Output gear of an 80:1 strain wave reducer: an oval bearing bends its toothed mouth into a fixed ring while its other end drives the arm. Depths are from the mouth.

- Bearing inside: 41.7 mm outside, depth 0 to 6.2. At depth 3.1 it springs the gear out and in by 0.27 mm, twice per input turn, at 3,500 rpm mean.
- Fixed ring: 162 inner teeth, module 0.27, tip circle 43.38 mm, depth 0 to 9; concave R3.6 flanks, 19.5° at the pitch circle, teeth 0.1 mm thicker than half a pitch.
- Housing bore around the gear behind the ring: 48 mm.
- Output seat at depth 26.5: recess 80 H7, 12 M3 screws on 74 mm, face O-ring 65.5 x 1.5.
- Keep 36 mm diameter open from behind.
- Torque 22 Nm rated, 43 at start and stop, 87 momentary.
- Greased; 3,000 a year.

Endless bending under torque calls for a tough steel and thin walls. 42CrMo4 is bought tempered, so no heat treatment distorts the finished tube. The blank is turned and its 160 teeth are shaped while the wall is thick. It is thinned last, from inside.

Tube and diaphragm are 0.2 mm thick. At 87 Nm the tube sees 87,000 / (2π x 20.95² x 0.2) = 158 MPa of shear. The tube turns outward into the diaphragm, which leaves the bore open. The rear recess is 64 mm, just inside the O-ring, to give the diaphragm width to flex. The bolted rim is 3 mm thick.

Under the teeth 0.49 mm remains at depth 3.1, and 0.45 at the mouth. Thin teeth leave room for a wide R0.24 root. The tube cones as it bends, so the gaps deepen by 0.04 mm toward the mouth, and the tips fall to the tube between depths 5 and 11. The gaps run out above the tube, so the cutter ends in air.

The model, in CadQuery:

```python
"""Flexspline. The gear's spring, drawn at rest: round, as it is machined. The bearing, on its oval cam,
presses the teeth into mesh by 0.27 mm at depth 3.1. The mouth is at z = 0, and depth runs toward -Z."""

from math import asin, cos, pi, radians, sin
import cadquery as cq

RATIO = 80
FLEX_TEETH = 2 * RATIO
MODULE = 0.27
ADDENDUM = 0.18
PRESSURE_ANGLE = 19.5  # at the pitch circle
PRELOAD = 0.001  # comes off the width of every gap; the cam is finished to suit the gauged splines
THINNING = 0.1  # the flexspline's teeth give this much of the pitch to the circular spline's, for a wide root where it bends
FLEX_CONVEX_R = 1.8
FLEX_TANGENT = 0.1  # straight, from the pitch circle to the round root
MOUTH_RELIEF = 0.04
FULL_TEETH_L = 5
RUN_OUT = 6
BOLTS = 12
BOLT_HOLE_D = 3.5
HOLE_CHAMFER = 0.2
EDGE = 0.3  # edge break and lead-in
FLEX_L = 26.5
FLEX_BORE = 41.7  # bored to the gauged bearing, 0 to 0.005 over
FLEX_TIP_D = MODULE * FLEX_TEETH + 2 * ADDENDUM
MOUTH_EDGE = 0.15
FLEX_WALL = 0.2  # tube, bend and diaphragm
BEND_R = 0.8  # between tube and diaphragm
RIM_D = 80  # h7
RIM_T = 3
RIM_BORE = 64  # recess at the rear, inside the joint's O-ring 65.5 x 1.5
RIM_FILLET = 0.5
RIM_BOLT_CIRCLE = 74
RIM_BOLT_ANGLE = 18.5  # from the tooth on +X
BEVEL_D = (60.5, 64.5)  # the rim falls to the diaphragm between these, by a small step and a shallow cone
BEVEL_H = 0.2
BEVEL_STEP = 0.1
BEARING_W = 6.2
CAM_Z = 0  # cam and bearing are flush with the flexspline's mouth
BALL_Z = CAM_Z - BEARING_W / 2
RIM_AT = FLEX_L - RIM_T
DIAPHRAGM_AT = RIM_AT + BEVEL_H
RIM_FLOOR_AT = DIAPHRAGM_AT + FLEX_WALL
BAND_L = FULL_TEETH_L + RUN_OUT
TUBE_D = FLEX_BORE + 2 * FLEX_WALL


def flexspline_gap():
    """One gap on +X, in the balls' plane. Each flank is a convex arc above the pitch circle, and a tangent below it;
    the root is round."""
    pitch_x, pitch_y = MODULE * FLEX_TEETH / 2, (pi * MODULE / 2 + THINNING - PRELOAD) / 2
    at_pitch = radians(PRESSURE_ANGLE)
    past_tip = asin(sin(at_pitch) + (ADDENDUM + MOUTH_RELIEF + 0.01) / FLEX_CONVEX_R)

    def head(angle):
        """The point of the convex arc where the flank leans by this angle."""
        return (pitch_x + FLEX_CONVEX_R * (sin(angle) - sin(at_pitch)),
                pitch_y + FLEX_CONVEX_R * (cos(at_pitch) - cos(angle)))

    mid_x, mid_y = head((at_pitch + past_tip) / 2)
    tip_x, tip_y = head(past_tip)
    foot_x, foot_y = pitch_x - FLEX_TANGENT * cos(at_pitch), pitch_y - FLEX_TANGENT * sin(at_pitch)
    outline = (
        cq.Workplane("XY", origin=(0, 0, BALL_Z))
        .moveTo(tip_x + ADDENDUM, tip_y)
        .lineTo(tip_x, tip_y)
        .threePointArc((mid_x, mid_y), (pitch_x, pitch_y))
        .lineTo(foot_x, foot_y)
        .tangentArcPoint((0, -2 * foot_y))
        .lineTo(pitch_x, -pitch_y)
        .threePointArc((mid_x, -mid_y), (tip_x, -tip_y))
        .lineTo(tip_x + ADDENDUM, -tip_y)
        .close()
    )
    return cq.Face.makeFromWires(outline.val())


bore, tube, tip, recess, rim = FLEX_BORE / 2, TUBE_D / 2, FLEX_TIP_D / 2, RIM_BORE / 2, RIM_D / 2
# One gap, straight behind the balls' plane and deepening from there to the mouth
middle = flexspline_gap()
straight = cq.Solid.extrudeLinear(middle, cq.Vector(0, 0, -(BAND_L + BALL_Z)))
deepening = cq.Solid.extrudeLinear(middle, cq.Vector(-2 * MOUTH_RELIEF, 0, -2 * BALL_Z))
gap = cq.Workplane(obj=straight).union(cq.Workplane(obj=deepening)).val()

# Toothed band, tube, diaphragm and rim
flex = (
    cq.Workplane("XZ")
    .moveTo(bore, -MOUTH_EDGE)
    .lineTo(bore, -RIM_FLOOR_AT + BEND_R + FLEX_WALL)
    .tangentArcPoint((BEND_R + FLEX_WALL, -BEND_R - FLEX_WALL))
    .lineTo(recess - RIM_FILLET, -RIM_FLOOR_AT)
    .tangentArcPoint((RIM_FILLET, -RIM_FILLET))
    .lineTo(recess, -FLEX_L + EDGE)
    .lineTo(recess + EDGE, -FLEX_L)
    .lineTo(rim - EDGE, -FLEX_L)
    .lineTo(rim, -FLEX_L + EDGE)
    .lineTo(rim, -RIM_AT - EDGE)
    .lineTo(rim - EDGE, -RIM_AT)
    .lineTo(BEVEL_D[1] / 2, -RIM_AT)
    .lineTo(BEVEL_D[1] / 2 - BEVEL_STEP, -RIM_AT - BEVEL_STEP)
    .lineTo(BEVEL_D[0] / 2, -DIAPHRAGM_AT)
    .lineTo(tube + BEND_R, -DIAPHRAGM_AT)
    .tangentArcPoint((-BEND_R, BEND_R))
    .lineTo(tube, -BAND_L)
    .lineTo(tip, -FULL_TEETH_L)
    .lineTo(tip, -MOUTH_EDGE)
    .lineTo(tip - MOUTH_EDGE, 0)
    .lineTo(bore + MOUTH_EDGE, 0)
    .close()
    .revolve(360, (0, 0, 0), (0, 1, 0))
)
# Bolt holes, chamfered at both faces
flex = (
    flex.copyWorkplane(cq.Workplane("XY", origin=(0, 0, -RIM_AT)))
    .polarArray(RIM_BOLT_CIRCLE / 2, RIM_BOLT_ANGLE, 360, BOLTS)
    .hole(BOLT_HOLE_D)
    .edges("%CIRCLE")
    .filter(lambda e: abs(e.radius() - BOLT_HOLE_D / 2) < 1e-4)
    .chamfer(HOLE_CHAMFER)
)
# Outer teeth, a tooth on +X
gaps = (
    cq.Workplane("XY")
    .polarArray(0, 180 / FLEX_TEETH, 360, FLEX_TEETH)
    .eachpoint(lambda loc: gap.moved(loc))
)
result = flex.cut(gaps)
```
